The body of a servo motor holds the stator, joins two end shields and sheds the heat. Datum: centre of its front face, z forward, y up.

- Length 215 mm; both shields are 116 mm square.
- Stator stack: 104.2 mm across, 125 long, front face at z -48, inserted from the rear. It must not turn under 38 Nm with the body at 130 °C.
- Coil heads reach 48.4 mm radius.
- Shield spigots, 8 mm long with O-rings: 101.97 mm across in front, 104.97 behind.
- M5 screws: front (53, 29), (-29, 53), (-53, -29), (29, -53), entering 10.5 mm; rear (±53, ±29), entering 11.5 mm.
- A 3 mm dowel at (-19, -54) in each end, 6 mm deep.
- Four M8 mounting screws on a 130 mm circle at 45 degrees, with 16 mm washers, are fitted from behind and need a free path over the front 30 mm.
- Coolant spray; 5,000 a year.

A straight tube with one section throughout suits an extrusion in 6063-T6, which also conducts heat well. It is 116 mm square, to match the shields.

The bore is turned to 104 mm, so the stack sits with 0.2 mm of interference. Warmed to 180 °C, the housing grows about 0.38 mm and slips over. At 130 °C, 0.08 mm still grips. The wall is 6 mm at the flats. A 1 mm shoulder at z -48 stops the stack, and a 0.4 mm relief beside it keeps the tool's corner radius from holding the stack off.

Each corner has a channel of 18.3 mm radius, closed by a 2.5 mm skin. Turning the front 35 mm to 129 mm across removes that skin, so the mounting screws get in. The channel floor is 8.35 mm from their axis; the washer needs 8.

The bore's ends are 102 and 105 mm, with tapered mouths that lead the O-rings in. The larger rear end lets the stack pass.

CAD program (CadQuery, mm):

```python
"""Housing."""

from math import radians, sqrt, tan
import cadquery as cq

FRAME = 116
BEVEL = 12.5
EDGE_R = 1.5
FRONT_L = 20
HOUSING_L = 215
HOUSING_AT = -FRONT_L
PITCH = {3: 0.5, 4: 0.7, 5: 0.8, 8: 1.25}
DRILL_POINT = 140
REAM_STOCK = 0.2
TIE, TIE_FAR, TIE_NEAR, TIE_THREAD = 5, 53, 29, 14  # the screws that tie the shields to the housing
FRONT_TIES = [(TIE_FAR, TIE_NEAR), (-TIE_NEAR, TIE_FAR), (-TIE_FAR, -TIE_NEAR), (TIE_NEAR, -TIE_FAR)]
REAR_TIES = [(x * TIE_FAR, y * TIE_NEAR) for x, y in ((1, 1), (-1, 1), (-1, -1), (1, -1))]
DOWEL_D = 3
DOWEL_IN = 6
DOWEL_GRIP = 0.02  # pins are pressed into holes that are reamed this much under size
DOWEL_HOLE_L = DOWEL_IN + 2
DOWEL_AT = (-19, -54)
CAST_R = 1
NECK_D, NECK_L = 129, 35
CHANNEL_AT, CHANNEL_R, CHANNEL_WALL = 53, 18.3, 2.5  # 8.3 from a mounting screw's axis, so that an M8 head and its washer pass
SEAM = 0.6
FRONT_REGISTER, REAR_REGISTER, REGISTER_L = 102, 105, 10
RING_LEAD = (0.5, 1.5)  # rise and run of the lead-in
RELIEF_DEPTH, RELIEF_FLAT, RELIEF_RAMP = 0.4, 0.8, 1.2  # at the stator's shoulder
STATOR_D = 104
STACK_AT = -68


def revolved(points):
    """A profile of (radius, z) points, revolved about z."""
    return cq.Workplane("XZ").polyline(points).close().revolve(360, (0, 0, 0), (0, 1, 0))


def tap_drill(size):
    return round(size - PITCH[size], 1)


def drill_depth(size, thread):
    return thread + 3 * PITCH[size]


def blind_hole(d, depth, thread=None):
    """What a drill, and a tap after it, take out below z = 0."""
    core = d if thread is None else tap_drill(d)
    steps = [] if thread is None else [(d / 2, -thread), (core / 2, -thread)]
    tip = core / 2 / tan(radians(DRILL_POINT / 2))
    return revolved([(0, 0), (d / 2, 0), *steps, (core / 2, -depth), (0, -depth - tip)])


def tapped_hole(size, thread):
    return blind_hole(size, drill_depth(size, thread), thread)


def from_behind(tool):
    """The tool turned to work from the rear face, with x and y as in the piece."""
    return tool.rotate((0, 0, 0), (1, 0, 0), 180).translate((0, 0, -HOUSING_L))


def corner_channel():
    """The channel in the corner at +x, +y."""
    side = FRAME / 2 - CHANNEL_WALL
    flat = side - (BEVEL - 2 * CHANNEL_WALL * (1 - tan(radians(22.5))) / 2)
    end = CHANNEL_AT - sqrt(CHANNEL_R**2 - (side - CHANNEL_AT) ** 2)
    middle = CHANNEL_AT - CHANNEL_R / sqrt(2)
    return (
        cq.Workplane("XY")
        .moveTo(side, end)
        .lineTo(side, flat)
        .lineTo(flat, side)
        .lineTo(end, side)
        .threePointArc((middle, middle), (side, end))
        .close()
        .extrude(-HOUSING_L)
        .edges("|Z")
        .fillet(CAST_R)
    )


def housing_bore():
    """Radius and z of the bore, from the front face to the rear one."""
    rise, run = RING_LEAD
    front, stator, rear = FRONT_REGISTER / 2, STATOR_D / 2, REAR_REGISTER / 2
    stop, step = STACK_AT - HOUSING_AT, REGISTER_L - HOUSING_L
    relief = [(stator + RELIEF_DEPTH, stop), (stator + RELIEF_DEPTH, stop - RELIEF_FLAT), (stator, stop - RELIEF_FLAT - RELIEF_RAMP)]
    return [(front + rise, 0), (front, -run), (front, stop), *relief, (stator, step + run), (rear, step), (rear, run - HOUSING_L), (rear + rise, -HOUSING_L)]


# The square with four bevelled corners
housing = (
    cq.Workplane("XY")
    .rect(FRAME, FRAME)
    .extrude(-HOUSING_L)
    .edges("|Z")
    .chamfer(BEVEL)
    .edges("|Z")
    .fillet(EDGE_R)
    .faces("<Z")
    .edges()
    .chamfer(SEAM)
)

channel = corner_channel()
for angle in (0, 90, 180, 270):
    housing = housing.cut(channel.rotate((0, 0, 0), (0, 0, 1), angle))

housing = housing.cut(revolved([(0, 0), *housing_bore(), (0, -HOUSING_L)]))

# The neck opens the corner channels, and so gives room for the mounting screws
housing = housing.cut(cq.Workplane("XY").circle(FRAME).circle(NECK_D / 2).extrude(-NECK_L))

tie_hole = tapped_hole(TIE, TIE_THREAD)
for x, y in FRONT_TIES:
    housing = housing.cut(tie_hole.translate((x, y, 0)))
for x, y in REAR_TIES:
    housing = housing.cut(from_behind(tie_hole).translate((x, y, 0)))

dowel_hole = blind_hole(DOWEL_D - REAM_STOCK, DOWEL_HOLE_L).union(
    cq.Workplane("XY").circle((DOWEL_D - DOWEL_GRIP) / 2).extrude(-DOWEL_IN)
)
for hole in (dowel_hole, from_behind(dowel_hole)):
    housing = housing.cut(hole.translate((*DOWEL_AT, 0)))

result = housing
```
